In a padlock, the keyway runs right through the turning plug. Something must close its inner end, so that a thin blade pushed in from outside cannot reach the spring bolts behind.

Positions are from the plug's axis, on its inner end face:
- The plug is 8.94 mm in diameter and turns 60° in a 9 mm bore. The part turns with it.
- Two lugs rise from the face. Each is 1.6 mm wide and 3.1 mm long with round ends, centred at (0.75, 1.95) and (−0.75, −1.95), long side along x.
- The bolts slide 0.64 mm above the face and must stay free to move.
- Rain can reach it.
- It goes in loose, with no fastening operation.
- 200,000 a year.

Only 0.64 mm is free, so this has to be a thin, hard sheet. Stainless 304 strip, 0.5 mm thick, leaves 0.14 mm under the bolts, resists a probing blade better than brass, and does not rust.

The disc is 8.8 mm across, which keeps it 0.1 mm clear of the bore all round. Two slots fit over the lugs with 0.1 mm of play on every side. The lugs turn the disc and keep it centred, and the bolts above keep it from lifting off, so nothing has to fasten it.

At the outer corners of the slots 1.04 mm of rim remains, about twice the thickness, and 2.1 mm stands between the slots. That is enough to pierce and blank the disc in one stroke of a compound die. Tumbling then removes the burr, which could otherwise scrape the bore.

The part in FreeCAD (millimetres):

```python
"""Guard disc."""

import FreeCAD as App
import Part
from FreeCAD import Vector

LUG_W = 1.6
LUG_RUN = 1.5
LUG_Y = 1.95
GUARD_D, GUARD_T, GUARD_PLAY = 8.8, 0.5, 0.1  # a disc over the lugs shuts the keyway off from the bolts

slot_w = LUG_W + 2 * GUARD_PLAY


def slot(x, y):
    r = slot_w / 2
    x0, x1 = x - LUG_RUN / 2, x + LUG_RUN / 2
    wire = Part.Wire([
        Part.LineSegment(Vector(x0, y - r, 0), Vector(x1, y - r, 0)).toShape(),
        Part.Arc(Vector(x1, y - r, 0), Vector(x1 + r, y, 0), Vector(x1, y + r, 0)).toShape(),
        Part.LineSegment(Vector(x1, y + r, 0), Vector(x0, y + r, 0)).toShape(),
        Part.Arc(Vector(x0, y + r, 0), Vector(x0 - r, y, 0), Vector(x0, y - r, 0)).toShape(),
    ])
    return Part.Face(wire).extrude(Vector(0, 0, GUARD_T))


result = Part.makeCylinder(GUARD_D / 2, GUARD_T)
for x, y in [(LUG_RUN / 2, LUG_Y), (-LUG_RUN / 2, -LUG_Y)]:
    result = result.cut(slot(x, y))

Part.show(result)
```
